A bar feeder stands on height-adjustable stands. The top of each stand is a square frame made of four equal pieces; design that piece.

1. The frame sits on four legs, each 80 x 80 mm, centred 150 mm from the frame's middle in both directions. Its outside is flush with theirs.
2. Ties 60 x 60 mm to the next stand butt against one side, flush at top and bottom.
3. A steel pad 110 mm wide crosses the top from the front side to the rear side.
4. A jack lifts this pad from below, 55 mm behind the frame's middle. Its 70 mm head needs free room inside the frame.
5. The jack carries the weight. The frame takes a tipping moment of up to 590 N m, when a thrown bar strikes the feeder.
6. Coolant runs over everything.
7. 640 pieces a year.

The neighbours decide this section, not the load. An 80 x 60 mm hollow section with a 4 mm wall covers the 80 mm legs and meets the 60 mm ties flush. With its rounded corners its section modulus is about 18,700 mm3, so even 590 N m on a single piece gives 32 MPa.

I saw it from S235 tube, which welds readily to legs, ties and pad. Each piece is 380 mm long outside and 220 mm inside, with a 45 degree mitre at both ends. Four of them close into a 380 mm square with no open tube end for coolant to enter, and one saw setting makes all four sides.

The opening is 220 mm square. The jack's head reaches 55 + 35 = 90 mm from the middle, which leaves 20 mm to the inner face.

The part in build123d (millimetres):

```python
"""Crown tube. The origin is the middle of the piece; its long outer side faces -y, and the frame's middle lies at y = 150."""

from build123d import *

SIDES = (-1, 1)
TUBE = 60
WIDE = 80
STAND = 380
STAND_WALL = 4


def tube(w, h, wall, length):
    """Rectangular hollow section, w along y and h along z."""
    with BuildPart() as part:
        with BuildSketch(Plane.YZ):
            RectangleRounded(w, h, 2 * wall)
            RectangleRounded(w - 2 * wall, h - 2 * wall, wall, mode=Mode.SUBTRACT)
        extrude(amount=length / 2, both=True)
    return part.part


h = TUBE

with BuildPart() as side:
    add(tube(WIDE, h, STAND_WALL, STAND))
    for s in SIDES:
        split(bisect_by=Plane((s * STAND / 2, -WIDE / 2, 0), z_dir=(-s, -1, 0)), keep=Keep.TOP)

result = side.part
```
